The drive-end oil case of a Roots pump has no gears to stir the oil, so something on the driven shaft must throw it up to the bearings. That is this part: one per pump, 300 a year.

It goes on the shaft's M30 × 1.5 thread, against the end of a spacer 44 mm across, which is the datum. A tab washer and lock nut follow and clamp it. A slot 5 wide runs along the thread, with its floor 12.5 from the shaft's centre. The shaft turns at 2900 rpm.

At rest the oil stands 56 below the shaft's centre. The case's wall is 89 from the centre, and a sheet hood comes within 76 of it. Screw heads, out to a radius of 52, end 1.9 behind the datum; the cover comes within 14 in front of it. The part must not creep round on the shaft, since that would wear the thread.

A flat disc is enough: at 2900 rpm its rim moves at π × 0.14 × 48.3 = 21 m/s and flings off whatever it picks up. With a radius of 70 mm it dips 14 into the oil and still clears the hood by 6.

Eight notches, 8 wide and 10 deep, help it to pick up oil. Their floors are at a radius of 60, so at the bottom each notch is wholly under the surface, by 4. They are evenly spaced, which keeps the disc in balance.

The bore of 30.2 slips over the thread. A tab 4.8 wide reaches in to 12.8 from the centre and lies in the shaft's slot, so the disc is driven positively and cannot creep under the nut.

It is laser-cut from 2 mm DC01 sheet and tumbled to take off the burrs. The sheet must stay flat, because the screw heads are only 1.9 behind it.

The model, in CadQuery:

```python
"""Oil slinger."""

import cadquery as cq

NUT_THREAD = 30
SLINGER_R, SLINGER_T, SLINGER_NOTCHES, SLINGER_NOTCH = 70, 2, 8, (10, 8)
TAB_W = 5
TAB_R = 12.8
TAB_PLAY = 0.2
r = SLINGER_R
t = SLINGER_T
notches = SLINGER_NOTCHES
notch = SLINGER_NOTCH
start = 0
seat = NUT_THREAD

result = (
    cq.Workplane("XY")
    .circle(r)
    .circle((seat + TAB_PLAY) / 2)
    .extrude(t)
    .moveTo(seat / 2, 0)
    .rect(seat - 2 * TAB_R, TAB_W - TAB_PLAY)
    .extrude(t)
    .polarArray(r, start, 360, notches)
    .rect(2 * notch[0], notch[1])
    .cutThruAll()
)
```
